Design the end fitting through which a gas cylinder pulls on a robot's arm, with up to 33 kN at every deep stroke for years. It holds a spherical roller bearing, 62 mm outside and 25 mm wide, that must be greased in place, and it joins an M30 × 2 internal thread, 48 mm deep, whose mouth lies 66 mm from the bearing's centre and against which a 15 mm lock nut is tightened. On the pin, a 42 mm collar touches one side of the bearing's inner ring and a 38 mm spacer the other, with a fixed wall 6.5 mm beyond the ring on the spacer's side; toward the cylinder the wall ends within 47 mm of the pin's axis, so that the lock nut swings past it. The yearly need is 600.

Stud and eye are one piece, so no weld or cross joint carries the changing pull. The stud bears 33,000 N / 596 mm² = 55 MPa in its thread, which 42CrMo4 takes with a wide margin for fatigue.

The blank is turned from bar about the stud's axis: an M30 × 2 stud, a cone and an 88 mm head. Two flats then bring the head to 31 mm. That is 3 mm more than the bearing on each side, and still 3.5 mm clear of the wall.

The bearing presses into a bore from the open side and stops on a 3 mm lip. The lip faces the wall, and its 55 mm hole clears the spacer; the collar stands in the open bore. The stud reaches 110 mm from the bearing's centre, so 44 mm of it enter the thread and length can be set before the nut locks it.

An M8 × 1 hole in the head's end runs into the bearing's seat and takes the grease nipple.

The model, in FreeCAD:

```python
"""Balancer eye."""

import FreeCAD as App
import Part
from FreeCAD import Vector

P7 = -0.018  # on the bore that the bearing is pressed into

BS2206 = (30, 62, 25)
EYE_BEARING_W = BS2206[2]
EYE_W = 31
EYE_D = 88
STUD_END = 110
STUD_FROM = 47
STUD_M = 30

X = Vector(1, 0, 0)
Z = Vector(0, 0, 1)
EDGE = 1
TOP = EYE_D / 2

# The round piece, from the end of the stud up
stud_edge = Part.makeCone(STUD_M / 2 - EDGE, STUD_M / 2, EDGE, Vector(0, 0, -STUD_END))
stud = Part.makeCylinder(STUD_M / 2, STUD_END - EDGE - STUD_FROM, Vector(0, 0, -STUD_END + EDGE))
neck = Part.makeCone(STUD_M / 2, EYE_D / 2, STUD_FROM - 18, Vector(0, 0, -STUD_FROM))
middle = Part.makeCylinder(EYE_D / 2, 18 + 20, Vector(0, 0, -18))
crown = Part.makeCone(EYE_D / 2, 40 / 2, TOP - 20, Vector(0, 0, 20))
eye = stud_edge.multiFuse([stud, neck, middle, crown]).removeSplitter()

# Flats on both sides of the eye
eye = eye.common(Part.makeBox(EYE_W, 2 * EYE_D, 3 * STUD_END, Vector(-EYE_W / 2, -EYE_D, -1.5 * STUD_END)))

# Bearing seat with its lead-in, from the open side, and the opening in the lip
seat_r = (BS2206[1] + P7) / 2
seat_depth = (EYE_W + EYE_BEARING_W) / 2
lip_x = EYE_W / 2 - seat_depth
seat = Part.makeCylinder(seat_r, seat_depth, Vector(lip_x, 0, 0), X)
lead = Part.makeCone(seat_r, seat_r + 0.5, 0.5, Vector(EYE_W / 2 - 0.5, 0, 0), X)
lip_depth = (EYE_W - EYE_BEARING_W) / 2 + 0.5
lip = Part.makeCylinder(55 / 2, lip_depth + 5, Vector(lip_x - lip_depth, 0, 0), X)
for tool in (seat, lead, lip):
    eye = eye.cut(tool)

# M8x1 in the top, drilled three pitches deeper, which opens into the seat
thread = Part.makeCylinder(8 / 2, 12, Vector(0, 0, TOP - 12), Z)
core = Part.makeCylinder(7 / 2, 12 + 3 * 1, Vector(0, 0, TOP - 12 - 3 * 1), Z)
eye = eye.cut(thread).cut(core)

result = eye.removeSplitter()
Part.show(result)
```
